Through the middle of a centrifuge's shut lid, the user should be able to see whether the rotor still turns. The window must sit flush in the lid's outer skin, in a seat 50.2 mm across and 2 mm deep, and line the hole below it, so that neither spills from above nor damp 4 °C air from the chamber reach the foam inside the lid. Going down from the seat, the hole is 40.5 mm across in the plastic skin, 41 mm in a steel plate and 42 mm in the foam, and it ends in a plastic liner, 39 mm across, whose lower face is 46 mm below the seat; it carries no load but hands and cloths with detergent or 70% ethanol, and we build 2,000 lids a year.

Window and lining are moulded as one piece, so no joint between them can let moisture into the foam. Polycarbonate is clear and tough. As ethanol can craze it where it is under stress, the piece is glued in and has no screw holes.

The window is a disc 50 mm across and 2 mm thick, which lies flush in its seat to about 0.1 mm, so there is little edge to catch dirt. A tube runs 46 mm down from it and ends level with the liner's lower face.

Outside, the tube narrows from 40 to 38.8 mm. It therefore drops easily through the skin and plate, and leaves only 0.1 mm a side in the liner, which the adhesive fills. Inside, it widens downward from 34.8 to 36 mm. Both slopes are about 0.7°, so the tube leaves its mould and the core leaves the tube.

The part in build123d (millimetres):

```python
"""Port, window up, about the z axis. Heights count from the bench, so the seat lies at z = 361."""

from math import radians, sin, tan
from build123d import *

CROWN = 357
DOME_H = 6
PORT_D = 50
SIGHT_D = 40
PORT_SEAT = CROWN + DOME_H - 2
LINER_DISH = 315


def outline(*corners):
    """A face through corners (x, y) or (x, y, radius)."""
    points, spans = [Vector(c[:2]) for c in corners], []
    for i, (p, c) in enumerate(zip(points, corners)):
        a, b = ((points[k % len(points)] - p).normalized() for k in (i - 1, i + 1))
        r, half = sum(c[2:]), radians(a.get_angle(b)) / 2
        spans.append((p + a * r / tan(half), p + (a + b).normalized() * r * (1 / sin(half) - 1), p + b * r / tan(half)) if r else (p,))
    edges = [Edge.make_three_point_arc(*s) for s in spans if len(s) == 3]
    edges += [Edge.make_line(s[-1], t[0]) for s, t in zip(spans, spans[1:] + spans[:1])]
    face = Face(Wire(edges))
    return face if face.normal_at().Z > 0 else -face


SIDE = Plane.XZ


def turned(*corners, mode=Mode.ADD):
    revolve((SIDE * outline(*corners)).faces(), Axis.Z, mode=mode)


def revolved(*corners):
    with BuildPart() as part:
        turned(*corners)
    return part.part


r, top = SIGHT_D / 2, CROWN + DOME_H

result = revolved((0, top), (PORT_D / 2 - 0.1, top), (PORT_D / 2, PORT_SEAT), (r, PORT_SEAT), (r - 0.6, LINER_DISH),
                (r - 2, LINER_DISH), (r - 2.6, PORT_SEAT, 1), (0, PORT_SEAT))
```
